- Base of a 300 W convection heater on a cabinet wall. It carries the heating cable and lets air through.
- Datum: x from the heater's left end as seen from the wall, z from mid-height, y from the back face toward the room.
- Wall at y -4; M6 screws at x 24 and 616, z ±120.
- Cable supports, 3.2 mm rivets: x 225, 335, 445 at z ±48 and ±108; (94, ±50), (51.6, ±92.4), (546, ±50), (588.4, ±92.4).
- Lead clamp, same rivets: x 668, z 93 and 111. Cable clip, on a weld stud: x 665, z -45. End plate: x 689, z 0, ±40, ±110.
- Front sheets, 280 high, underside at y 24: rivets at x 335, 623, 643, z ±135.
- End walls: inner faces at x 1 and 697; left one riveted at y 9, z ±100.
- Hangs 60 N; salt air; cable at 110 °C.
- 1,000 a year.

The sheet must be a frame and a grille at once, in salt air. I take 1 mm 316, punched on a turret and folded on a brake; 1,000 a year doesn't pay for a press tool.

The long edges fold up into walls and in again as 6 mm lips under the front sheets. The lips widen to 11.5 mm only at the rivets, so they stay clear of the outer vents. A 16 mm flange at the left takes the end wall's rivets. The long walls and their lips start at x 2, where the front sheet's bend of 1 mm inside radius ends; from x 1.4, the lips' corners would foul it by 0.2 mm.

There are 246 vents of 18 mm, staggered on a 30 mm grid with 3.2 mm of metal between neighbours. Plain bands are left where the cable supports are riveted. Each long wall has 19 holes of 14 mm, so air can rise straight through.

At the wall screws, 45° dimples 4 mm high reach the wall. Their 14 mm flats seat the screws, and the 7 mm holes allow for the wall's scatter. The lugs' rivet holes lie close to the bends, so they are drilled after folding.

The model, in CadQuery:

```python
"""Back panel."""

import math

import cadquery as cq

T = 1
HEIGHT, DEPTH, CASE_L = 280, 25, 698
HALF = HEIGHT / 2
FIELD_L = 640
SEAM_X = 633
TRAY_FROM, TRAY_TO, TRAY_D = 2 * T, CASE_L - 2 * T, DEPTH - T  # both ends clear the bends of the front sheets
STAND_OFF, FIX_HOLE = 4, 7  # for M6 wall screws
DIMPLE_TOP, EDGE_X, DIMPLE_Z = 14, 24, 120
DIMPLES = [(x, z) for x in (EDGE_X, FIELD_L - EDGE_X) for z in (-DIMPLE_Z, DIMPLE_Z)]
LIP, LUG, LUG_END = 6, 11.5, 10
FLANGE_H, FLANGE_Z, FLANGE_RELIEF, RELIEF_X = 16, HALF - 8 * T, 6 * T, 3.5 * T  # the cover's end wall is riveted to this flange
VENT_D, PITCH, VENT_Z, VENT_ROWS, END_ROWS = 18, 30, 123.5, 8, 6
STEP = PITCH // 2
FIELDS = [(50, 200), (250, 310), (360, 420), (470, 590)]
WALL_VENT_D = 14
WALL_VENT_X = range(FIELDS[0][0], FIELDS[-1][1] + 1, PITCH)
BANDS = [(left[1] + right[0]) / 2 for left, right in zip(FIELDS, FIELDS[1:])]
RIVET_HOLE = 3.3
LIP_RIVET_Z, SEAM_RIVET = HALF - 5, 10
COVER_RIVETS = [(x, z) for x in (BANDS[1], SEAM_X - SEAM_RIVET) for z in (-LIP_RIVET_Z, LIP_RIVET_Z)]
STRIP_RIVETS = [(SEAM_X + SEAM_RIVET, z) for z in (-LIP_RIVET_Z, LIP_RIVET_Z)]
LUGS = [(BANDS[1] - LUG_END, BANDS[1] + LUG_END), (SEAM_X - SEAM_RIVET - LUG_END, SEAM_X + SEAM_RIVET + LUG_END)]
END_RIVETS = [(9, -100), (9, 100)]
LAP_X = 689
LAP_RIVETS = [(LAP_X, z) for z in (-110, -40, 0, 40, 110)]
CARRIER_RIVETS = (0, 60)
CROSS_Z, CORNER_X, CORNER_Z = 48, 94, 50
SADDLE_X = 668
SADDLE_Z = 102
SADDLE_PITCH = 18


def vents():
    """Vent centres: four fields along each long edge, and a triangle at each end."""
    spots = []
    for row in range(VENT_ROWS):
        first, last = FIELDS[0][0] + row * STEP, FIELDS[-1][1] - row * STEP
        for left, right in FIELDS:
            for x in range(left + row % 2 * STEP, right + 1, PITCH):
                if first <= x <= last:
                    spots += [(x, VENT_Z - row * STEP), (x, row * STEP - VENT_Z)]
    for row in range(END_ROWS):
        reach = (END_ROWS - row) * STEP
        for z in range(-reach, reach + 1, PITCH):
            spots += [(EDGE_X + row * STEP, z), (FIELD_L - EDGE_X - row * STEP, z)]
    return spots


def carrier_places():
    """Place (x, z) and angle of the ten carriers in the order that the cable passes them."""
    right = FIELD_L - CORNER_X
    return [(right, -CORNER_Z, -45), *[(x, -CROSS_Z, -90) for x in reversed(BANDS)], (CORNER_X, -CORNER_Z, -135),
            (CORNER_X, CORNER_Z, 135), *[(x, CROSS_Z, 90) for x in BANDS], (right, CORNER_Z, 45)]


def carrier_rivets():
    return [(x + along * math.cos(math.radians(angle)), z + along * math.sin(math.radians(angle)))
            for x, z, angle in carrier_places() for along in CARRIER_RIVETS]


def saddle_rivets():
    return [(SADDLE_X, SADDLE_Z + s * SADDLE_PITCH / 2) for s in (-1, 1)]


def rounds(plane, spots, d, depth, both=False):
    """A pattern of round holes."""
    return plane.pushPoints(spots).circle(d / 2).extrude(depth, both=both)


y = TRAY_D - T / 2
lip_ends = [TRAY_FROM, *[x for lug in LUGS for x in lug], TRAY_TO]

# folded tray, open at both ends and toward the room
panel = (
    cq.Workplane("YZ", origin=(TRAY_FROM, TRAY_D / 2, 0))
    .rect(TRAY_D, HEIGHT)
    .extrude(TRAY_TO - TRAY_FROM)
    .edges("|X")
    .fillet(2 * T)
    .faces("<X or >X")
    .shell(-T)
)
panel = panel.cut(
    cq.Workplane(origin=((TRAY_FROM + TRAY_TO) / 2, y, 0)).box(TRAY_TO - TRAY_FROM, T, HEIGHT - 2 * LUG)
)
for start, end in zip(lip_ends[::2], lip_ends[1::2]):  # the lips are narrow between the rivet lugs
    panel = panel.cut(cq.Workplane(origin=((start + end) / 2, y, 0)).box(end - start, T, HEIGHT - 2 * LIP))

# reliefs beside the end flange
panel = panel.cut(cq.Workplane().box(2 * RELIEF_X, 2 * T, 2 * (FLANGE_Z + FLANGE_RELIEF)))
flange = (
    cq.Workplane("XY")
    .moveTo(T, FLANGE_H)
    .lineTo(T, 2 * T)
    .tangentArcPoint((3 * T, 0), relative=False)
    .lineTo(EDGE_X / 2, 0)
    .lineTo(EDGE_X / 2, T)
    .lineTo(3 * T, T)
    .tangentArcPoint((2 * T, 2 * T), relative=False)
    .lineTo(2 * T, FLANGE_H)
    .close()
    .extrude(FLANGE_Z, both=True)
)
panel = panel.union(flange)
panel = panel.cut(rounds(cq.Workplane("YZ"), END_RIVETS, RIVET_HOLE, 2 * T))

# dimples that hold the panel off the wall
cone = cq.Solid.makeCone(DIMPLE_TOP / 2 + STAND_OFF, DIMPLE_TOP / 2, STAND_OFF)
dimples = cq.Workplane("XZ").pushPoints(DIMPLES).eachpoint(lambda loc: cone.moved(loc), True)
panel = panel.union(dimples).cut(dimples.translate((0, T, 0)))

inside = cq.Workplane("XZ", origin=(0, T, 0))
panel = (
    panel
    .cut(rounds(inside, DIMPLES, FIX_HOLE, T + STAND_OFF))
    .cut(rounds(inside, vents(), VENT_D, T))
    .cut(rounds(inside, carrier_rivets() + saddle_rivets() + LAP_RIVETS, RIVET_HOLE, T))
    .cut(rounds(cq.Workplane("XZ", origin=(0, TRAY_D, 0)), COVER_RIVETS + STRIP_RIVETS, RIVET_HOLE, T))
    .cut(rounds(cq.Workplane("XY"), [(x, TRAY_D / 2) for x in WALL_VENT_X], WALL_VENT_D, HALF, both=True))
)

result = panel
```
